- Keeps an earthed M4 screw from touching a heat sink that is live at 28 V.
- The sink is 10 mm thick there. Its hole is 8.1 mm across at the outer face and 7.65 mm at 4.7 mm depth.
- From the far side, another insulator reaches 4.7 mm into the hole.
- A steel washer, 12 mm across, presses on this part with about 1,250 N when the screw is tight.
- At least 1.5 mm between bare live and earthed metal, through air and along surfaces.
- It sits beside hot rectifiers and must not creep, or the screw works loose.
- Three per machine: 60,000 a year.

A lasting clamp load in heat rules out a plastic that softens, so the bush is moulded in BMC, a thermoset.

The flange is 12 mm across, like the washer, and 2.5 mm thick, which gives the surface distance from washer to sink. It rests on a ring of about 60 mm², so 1,250 N makes 21 MPa.

The spigot tapers from 7.7 to 7.3 mm and follows the hole with about 0.2 mm a side. It is 4.7 mm long, so its end stays 0.6 mm from the insulator opposite and the flange always seats first. Through that slit the screw is still 1.8 mm from the sink.

The bore is 4.4 mm at the flange and 4.3 mm at the tip, so the screw passes freely and the core pin draws.

The model, in build123d:

```python
"""Insulating bush."""

from build123d import *

DRAFT = 1.5
CORE_DRAFT = 2.5
BUSH_D, BUSH_T, SPIGOT_D, SPIGOT_H = 12, 2.5, 7, 4.7


def drafted(sketch, start, end, angle, edge=0):
    """The sketch, true at z = start, drawn to z = end; it narrows by angle (widens, if negative), and its far edge is rounded."""
    way = 1 if end > start else -1
    with BuildPart() as body:
        extrude(Pos(Z=start) * sketch, abs(end - start), dir=(0, 0, way))
        sides = [f for f in body.faces() if abs(f.normal_at().Z) < 0.5]
        draft(sides, Plane((0, 0, start), z_dir=(0, 0, way)), angle)
        if edge:
            fillet(body.faces().sort_by(Axis.Z)[-(way > 0)].edges(), edge)
    return body.part


def peg(d, start, end, angle, edge=0):
    with BuildSketch() as disc:
        Circle(d / 2)
    return drafted(disc.sketch, start, end, angle, edge)


with BuildPart() as bush:
    add(peg(BUSH_D, 0, BUSH_T, DRAFT))
    add(peg(SPIGOT_D + 0.7, BUSH_T, BUSH_T + SPIGOT_H, CORE_DRAFT))
    add(peg(4.4, 0, BUSH_T + SPIGOT_H, 0.5), mode=Mode.SUBTRACT)

result = bush.part
```
